The screw cap of an oil can also carries its pump and spout. Measure from the centre of the cap's top face, with x toward the handle and z up.

- Neck: right-hand round thread, 2.5 mm pitch, 37 mm over crests and 35.2 mm over roots, from z −10.75 to −3.25. Its lip is at z −1.7, and its shoulder lies below z −16.
- Gasket: a ring 37 mm across and 1.5 mm thick under the cap's ceiling. It must stay in the cap when the can is opened.
- Pump boss: a 10.8 mm round spigot comes up through the top at x −5.5. Its flange bears from below with up to 70 N upward.
- A carrier plate lies on the top face, with 3 mm pegs 0.5 mm long at x −1.5, y ±10.5.
- A 3 mm rod slides through at x 7 and must not touch.
- The handle's lower end starts at x 21, between z −2 and 0.
- Make 50,000 a year.

I draw the cap from 0.5 mm DC01 in two draws. The plate above backs the flat top against the pump's push, so the sheet needn't be thicker.

The skirt is 38.5 mm outside, which leaves 1.75 mm to the handle's end. A round thread 0.9 mm deep is rolled inward, three turns long. It clears the neck's thread by 0.25 mm in radius and overlaps it by 2.5 turns. Its crests are 35.7 mm across, smaller than the 37 mm gasket, so the gasket is trapped behind the thread.

The holes are pierced after drawing, so that the draw can't pull them out of shape:
- 11 mm for the spigot and 3.1 mm for each peg, with play for braze to flow in.
- 3.5 mm for the rod, a quarter of a millimetre clear all round.

The lower edge is curled outward to a rim 41.9 mm across. It stiffens the thin skirt and hides the cut edge. The cap is 12.5 mm high and ends above the neck's shoulder.

CAD program (CadQuery, mm):

```python
"""Cap, where it sits on the can: z counts from the can's foot, so the centre of the top face is at (0, 0, 108.5)."""

from math import cos, pi, sin
import cadquery as cq

sheet = 0.5
solder_gap = 0.1
mid = sheet / 2
cap_d, cap_z, cap_h, crown_radius = 38.5, 108.5, 12.5, 1.25
rim_r, rim_h, curl_r = 20.7, 2, 0.8
pitch, thread_depth, thread_turns, cap_thread_z = 2.5, 0.9, 3, 99
skirt_r = cap_d / 2 - mid
rim_z = cap_z - cap_h + mid
pump_x = -5.5
root_d = 12
peg_d, pegs = 3, [(-1.5, -10.5), (-1.5, 10.5)]  # half-sheared: a pit on top, and below a peg that locates in the cap
rod_x = 7
rod_hole = 3.5
dome_r = root_d / 2 - sheet - solder_gap


def thread_face(r, z0, way, shift):
    """A right-hand round thread that runs out at both ends, raised outward (1) or inward (-1) from radius r."""
    rings, steps = [], 8 * thread_turns
    for k in range(steps + 1):
        z = z0 + thread_turns * pitch * k / steps
        lift, turn = thread_depth / 2 * sin(pi / 8 * min(k, steps - k, 4)) ** 2, 2 * pi * (z + shift) / pitch
        center = cq.Vector(lift * cos(turn), lift * sin(turn), z)
        rings.append(cq.Wire.makeCircle(r + way * lift, center, cq.Vector(0, 0, 1)))
    return cq.Workplane(obj=cq.Solid.makeLoft(rings)).faces("%BSPLINE").val()


def drawn_cap():
    curl_out, curl_in = curl_r + mid, curl_r - mid
    crown_out, crown_in = crown_radius + mid, crown_radius - mid
    wall = (
        cq.Workplane("XZ")
        .moveTo(skirt_r + sheet, rim_z + rim_h + mid)
        .lineTo(rim_r - curl_r, rim_z + rim_h + mid)
        .tangentArcPoint((curl_out, -curl_out))
        .lineTo(rim_r + mid, rim_z + curl_r)
        .tangentArcPoint((-curl_out, -curl_out))
        .lineTo(skirt_r + curl_r, rim_z - mid)
        .tangentArcPoint((-curl_out, curl_out))
        .lineTo(skirt_r - mid, cap_z - mid - crown_radius)
        .tangentArcPoint((-crown_in, crown_in))
        .lineTo(0, cap_z - sheet)
        .lineTo(0, cap_z)
        .lineTo(skirt_r - crown_radius, cap_z)
        .tangentArcPoint((crown_out, -crown_out))
        .lineTo(skirt_r + mid, rim_z + curl_r)
        .tangentArcPoint((curl_in, -curl_in))
        .lineTo(rim_r - curl_r, rim_z + mid)
        .tangentArcPoint((curl_in, curl_in))
        .lineTo(rim_r - mid, rim_z + rim_h - curl_r)
        .tangentArcPoint((-curl_in, curl_in))
        .lineTo(skirt_r + sheet, rim_z + rim_h - mid)
        .close()
        .revolve(360, (0, 0), (0, 1))
    )
    return (
        wall.copyWorkplane(cq.Workplane("XY", origin=(0, 0, cap_z)))
        .pushPoints([(pump_x, 0)])
        .hole(2 * (dome_r + solder_gap))
        .pushPoints(pegs)
        .hole(peg_d + solder_gap)
        .pushPoints([(rod_x, 0)])
        .hole(rod_hole)
    )


shell = drawn_cap()
r = skirt_r
z0 = cap_thread_z
z1 = z0 + thread_turns * pitch
way = -1
shift = 0

# the plain band of the skirt gives way to the threaded one
band = cq.Workplane("XY", origin=(0, 0, z0)).circle(r + sheet).circle(r - sheet).extrude(z1 - z0)
kept = [
    f
    for f in shell.cut(band).faces().vals()
    if not (f.geomType() == "PLANE" and min(abs(f.Center().z - z0), abs(f.Center().z - z1)) < 0.01)
]
threads = [thread_face(r + side * sheet / 2, z0, way, shift) for side in (1, -1)]

result = cq.Workplane(obj=cq.Solid.makeSolid(cq.Shell.makeShell([*kept, *threads])))
```
